At both upper front corners of a balance's draft shield, a cap holds the front pane to the top frame and stops two sliding doors. The same part must fit left and right. Distances are from the screw's axis and the pane's front face.
- Frame: front face 3 mm behind; side and top 13 mm out. It has a pilot hole for a 2.9 mm tapping screw.
- Pane: 3 mm glass with a 5.2 mm hole on the axis; it ends 6.6 mm sideways and 5.9 mm up. The screw must not squeeze it.
- Doors: 3 mm glass. The side door lies 7.4 to 10.4 mm sideways, the top door 6.7 to 9.7 mm up. Shut, their front edges are level with the pane's face. They arrive with about 1 N.
- Screw head: 5.5 mm across, 2.4 mm high, hidden by a soft plug that needs an 8 mm bore and reaches 3 mm in. The plug is hollow, 5.9 mm across inside, and goes over the head.
- 6,000 a year, two per balance.

The difficulty is to pull a cap tight over glass without loading the glass. A sleeve, 4.8 mm across at its tip, passes through the pane's 5.2 mm hole and bears on the frame, so the screw's force goes from plastic to plastic. Over the pane the cap is relieved by 0.3 mm. From there to the sleeve's end is 3.35 mm, which leaves 3 mm glass 0.35 mm of play.

The cap is 19.5 mm square and symmetric about its diagonal, so one ABS moulding fits both corners after a quarter turn.

Along its two outer sides, rims 2.3 mm wide reach back 3 mm to the frame and cover the door edges. Inside them a strip level with the pane's face stops both doors.

The screw's head sits in an 8 mm bore, 3.3 mm deep, which takes the plug's 3 mm. An L-shaped pocket behind the face thins the thick corner, which would otherwise sink as it cools.

The part in build123d (millimetres):

```python
"""Corner cap. About its screw, with the pane's face at z = 0. It is symmetric about a diagonal and fits both corners."""

import math
from build123d import *

DRAFT = 1
CUT = Mode.SUBTRACT
GLASS, PLAY = 3, 0.3
DOOR_X = 88.7
SHIELD_X = 94.3
CAP, CAP_T, CAP_HOLE = 19.5, 5.5, 13
GROOVE_X = DOOR_X + GLASS + PLAY


def drafted(x0, x1, y0, y1, z0, z1, r=0, draft=DRAFT):
    """A block that narrows from z0 toward z1."""
    with BuildPart(mode=Mode.PRIVATE) as block:
        with BuildSketch(Plane(((x0 + x1) / 2, (y0 + y1) / 2, z0), (1, 0, 0), (0, 0, 1 if z1 > z0 else -1))):
            RectangleRounded(abs(x1 - x0), abs(y1 - y0), r) if r else Rectangle(abs(x1 - x0), abs(y1 - y0))
        extrude(amount=abs(z1 - z0), taper=draft)
    return block.part


def boss(x, y, z0, z1, d, draft=DRAFT):
    """A round boss, d across at z1, that widens toward its root at z0."""
    high = abs(z1 - z0)
    return Solid.make_cone(d / 2 + high * math.tan(math.radians(draft)), d / 2, high, Plane((x, y, z0), z_dir=(0, 0, z1 - z0)))


def bore(at, along, d, depth, point=False):
    hole = Solid.make_cylinder(d / 2, depth, Plane(at, z_dir=along))
    return hole + Solid.make_cone(d / 2, 0, 0.3 * d, Plane(Vector(at) + Vector(along) * depth, z_dir=along)) if point else hole


CAP_BORE, CAP_SEAT, SLEEVE_D = 8, 2.2, 4.8

lo, rim = CAP_HOLE - CAP, SHIELD_X - GROOVE_X
with BuildPart() as cap:
    add(drafted(lo, CAP_HOLE, lo, CAP_HOLE, -GLASS, CAP_T, 1.2))
    fillet(cap.faces().sort_by(Axis.Z)[-1].edges(), 0.7)
    add(drafted(lo - 1, CAP_HOLE - rim, lo - 1, CAP_HOLE - rim, -GLASS, 0), mode=CUT)
    add([drafted(6, CAP_HOLE - rim - 2, lo + 2, CAP_HOLE - rim - 2, 0, CAP_T - 2), drafted(lo + 2, 7, 6, CAP_HOLE - rim - 2, 0, CAP_T - 2)], mode=CUT)
    add(drafted(lo - 1, 7, lo - 1, 7, 0, PLAY), mode=CUT)
    add(boss(0, 0, PLAY, -GLASS - 0.05, SLEEVE_D))  # bears on the frame, so that the screw doesn't squeeze the glass
    add([bore((0, 0, CAP_SEAT), (0, 0, 1), CAP_BORE, CAP_T), bore((0, 0, CAP_SEAT), (0, 0, -1), 3, 9)], mode=CUT)

result = cap.part
```
